Four motor leads run through the hollow roll axis of a robot arm. The shaft round them spins at up to 3,400 rpm and must never touch them. A liner is wanted that turns with the forearm, as the leads do at that end.

Datum: the front face of the forearm's flange, with distances counted to the rear.
- The flange has a 34 mm bore from 0 to 16 mm, and is the only support. It can lie loose on a press when the liner goes in, from the front.
- Spinning shaft and pulley: bore 46 mm, from 46 to 115.5 mm. Screw heads stand 4 mm out of the pulley's rear.
- Behind them the housing has an opening of 54 mm.
- Leads: two of 5 mm and two of 6 mm, twisting up to 200° each way. Their plugs, 16 × 12 mm over their largest face, are drawn through one after another.
- Quantity: 300 a year.

The liner must cover everything that spins, so it ends at 127.5 mm, 12 mm behind the pulley and 8 behind its screw heads. With the collar it is 130.5 mm long.

The bore is 30 mm. A plug measures 20 across its diagonal, which leaves 10 mm beside it for the leads already in. Outside, the tube is 33.6 mm, so 6.2 mm of air remains to the spinning bore.

I turn it from drawn aluminium tube and leave the bore as drawn, because it is smooth enough for the sheaths. Only the last 15 mm are larger, 34.08 mm, for a press fit in the flange. The thin rear part slides through freely first. The fit strains the wall by at most 0.08 / 34, or 162 MPa, below the alloy's yield.

A collar of 38 mm, 3 thick, stops the tube on the flange's front face. Both ends are chamfered inside for the leads.

CAD program (build123d, mm):

```python
"""Cable tube. z points to the front, and the flange's front face, from which the brief counts, is at z = 46."""

import math
from typing import NamedTuple
from build123d import *

ELBOW_OFFSET = 140
LEAD_IN = 0.5
BELT_PITCH = 5
BELT_Z = 24
PULLEY_TEETH, ROLL_PULLEY_TEETH = 26, 44
ROLL_BELT = 77
PLATE_THICK = 6
BELT_CASE_Y = (108, 152)
NOSE_Y = 190


class StrainWave(NamedTuple):  # z = 0 on the seat, output toward +z
    od: float
    flange: tuple
    pcd: float
    screw: int
    body: float
    ends: tuple
    face: float
    output: float
    output_pcd: float
    output_screws: int
    output_thread: int
    ratio: int


ROLL_REDUCER = StrainWave(175, (0, 14), 158, 6, 140, (-40, 26), 30, 118, 88, 12, 6, 50)
ROLL_FLANGE_THICK = 12


def facing(origin, normal, x=None):
    """A plane that looks along normal."""
    return Plane(origin, x_dir=x or ((0, 1, 0) if normal[0] else (1, 0, 0)), z_dir=normal)


def pitch_radius(teeth):
    return teeth * BELT_PITCH / (2 * math.pi)


def belt_centres(belt, first, second):
    free = (belt - (first + second) / 2) * BELT_PITCH
    return (free + math.sqrt(free**2 - 8 * (pitch_radius(first) - pitch_radius(second)) ** 2)) / 4


FRONT = (0, 1, 0)
ROLL_CENTRES = belt_centres(ROLL_BELT, PULLEY_TEETH, ROLL_PULLEY_TEETH)
ROLL_DRIVE = facing((-ROLL_CENTRES, BELT_CASE_Y[0] - PLATE_THICK, ELBOW_OFFSET), FRONT)


def outline(points, plane=Plane.XY):
    """A closed sketch through (u, v), or (u, v, radius) where the corner is rounded."""
    with BuildSketch(plane) as sketch:
        turn = sum(a[0] * b[1] - a[1] * b[0] for a, b in zip(points, [*points[1:], points[0]]))
        Polygon(*[p[:2] for p in (points if turn > 0 else points[::-1])], align=None)
        for u, v, radius in (p for p in points if len(p) == 3):
            fillet(sketch.vertices().sort_by_distance((u, v, 0))[0], radius)
    return sketch.sketch


def half_section(profile):
    return outline(profile, Plane.XZ)


def broken(profile, size=LEAD_IN):
    """The profile with a chamfer on each corner that is marked "c"."""
    points = []
    for before, point, after in zip([profile[-1], *profile], profile, [*profile[1:], profile[0]]):
        if point[-1] != "c":
            points.append(point)
            continue
        for other in (before, after):
            share = size / math.dist(point[:2], other[:2])
            points.append(tuple(p + (o - p) * share for p, o in zip(point[:2], other[:2])))
    return points


ROLL_BELT_Z = ROLL_DRIVE.origin.Y + BELT_Z - NOSE_Y
ROLL_PULLEY_Z = (ROLL_BELT_Z - 5.5, ROLL_BELT_Z + 5.5)
ROLL_FACE, TUBE_D, TUBE_BORE = ROLL_REDUCER.face, 34, 30
NECK_Z = ROLL_FACE + ROLL_FLANGE_THICK
TUBE_END, TUBE_PRESS = ROLL_PULLEY_Z[0] - 12, 0.08
CABLE_TUBE_PROFILE = broken([
    (TUBE_BORE / 2, TUBE_END, "c"), (TUBE_D / 2 - 0.2, TUBE_END, "c"), (TUBE_D / 2 - 0.2, ROLL_FACE), ((TUBE_D + TUBE_PRESS) / 2, ROLL_FACE + 1), ((TUBE_D + TUBE_PRESS) / 2, NECK_Z + 4),
    (19, NECK_Z + 4), (19, NECK_Z + 7), (TUBE_BORE / 2, NECK_Z + 7, "c")])

with BuildPart() as tube:
    revolve(half_section(CABLE_TUBE_PROFILE), Axis.Z)

result = tube.part
```
